Hydraulic oil for a subsea vehicle is kept in a closed tank under the roof. This is the tank's body, to which two flat ends, 20 mm thick, are welded.

- It holds at least 35 litres.
- Room between the roof's members: 960 mm long, ends included, and 400 mm wide.
- A filling boss with a 24 mm bore is welded on top, its centre 90 mm from one end.
- A compensator keeps the oil 0.35 to 0.7 bar above the sea, at any depth to 100 m.
- Oil inside; sea water outside.
- Two a year.

The compensator leaves only 0.7 bar across the wall, whatever the depth, so this needn't be a deep-sea vessel. A round body still carries that pressure best, and it can be bought as tube: 245 × 5 mm S355. The hoop stress is 0.07 × 235/(2 × 5) = 1.6 MPa. The 5 mm wall is there for welding and knocks.

Sawn to 890 mm, it holds π/4 × 2.35² × 8.9 = 38.6 litres. With both ends on it is 930 mm long, which leaves 30 mm in the 960 of room. Tube saves the long seam that a rolled shell would need, and with it a place to leak.

The only other work is a 25 mm hole in the top, 90 mm from one end, under the filling boss.

CAD program (CadQuery, mm):

```python
"""Tank shell. The tube runs along z from one end at the origin, and +y is its top in the vehicle."""

import cadquery as cq

TANK = (245, 5)
TANK_L = 890
FILL_AT = 90

shell = cq.Workplane("XY").circle(TANK[0] / 2).circle(TANK[0] / 2 - TANK[1]).extrude(TANK_L)
fill = cq.Workplane("XZ", origin=(0, TANK[0] / 2, FILL_AT)).circle(25 / 2).extrude(2 * TANK[1])

result = shell.cut(fill)
```
